Two gear wheels run in an oil-filled pocket on a robot's wrist, which turns every way up. A flat aluminium cover, 9 mm thick, closes the pocket. Design the seal between them.

- The pocket's rim is a machined flat band following two half circles, 108 mm apart between centres and joined by straight sides: inner radius 60 mm, outer radius 72 mm.
- Six M5 screws pass through it on a radius of 66 mm: at 110°, 180° and 250° about the first centre, and at -70°, 0° and 70° about the second, which lies at 0° from the first.
- Both shaft ends stand flush with the rim and turn at up to 1,900 rpm. The cover must not touch them.
- Gear oil, splashing, no pressure to speak of.
- The cover comes off for service.
- 400 a year.

The seal has a second job here: it is also the gap that keeps the cover off the shaft ends. A bead of sealant would squeeze out to almost nothing and let them rub, and it would have to be scraped off at each service. A flat gasket of known thickness solves both.

I choose NBR, which stands gear oil, in 1 mm sheet. Tightened to 0.8 mm it is squeezed by a fifth, and the shaft ends keep 0.8 mm of air.

It covers the whole 12 mm band, so it is easy to lay on and can't slip into the gears. The six holes are 5.5 mm and leave 3.25 mm of rubber on either side.

It is die-cut in one stroke, outline and holes together, with a cheap steel-rule tool.

The weak place is the straight sides, where the screws are 153 mm apart. There the seal relies on the cover's stiffness.

The model, in CadQuery:

```python
"""Cover gasket."""

import math
import cadquery as cq

CLEARANCE = {3: 3.4, 4: 4.5, 5: 5.5, 6: 6.6, 8: 9, 10: 11, 12: 13.5, 14: 15.5, 16: 17.5, 24: 26}


def polar(radius, angle):
    return radius * math.cos(math.radians(angle)), radius * math.sin(math.radians(angle))


CASE_RADIUS = 72
GEAR_POCKET = 60
CROSS_X = 2 * 54
COVER_SPOTS = [(x + u, v) for x, angles in ((0, (110, 180, 250)), (CROSS_X, (-70, 0, 70))) for u, v in (polar((CASE_RADIUS + GEAR_POCKET) / 2, a) for a in angles)]
GASKET = 1


def obround(radius):
    """Two half circles of this radius about the two shafts, joined by straight sides."""
    return cq.Workplane("XY").center(CROSS_X / 2, 0).slot2D(CROSS_X + 2 * radius, 2 * radius)


gasket = (
    obround(CASE_RADIUS).extrude(GASKET)
    .cut(obround(GEAR_POCKET).extrude(GASKET))
    .cut(cq.Workplane("XY").pushPoints(COVER_SPOTS).circle(CLEARANCE[5] / 2).extrude(GASKET))
)

result = gasket
```
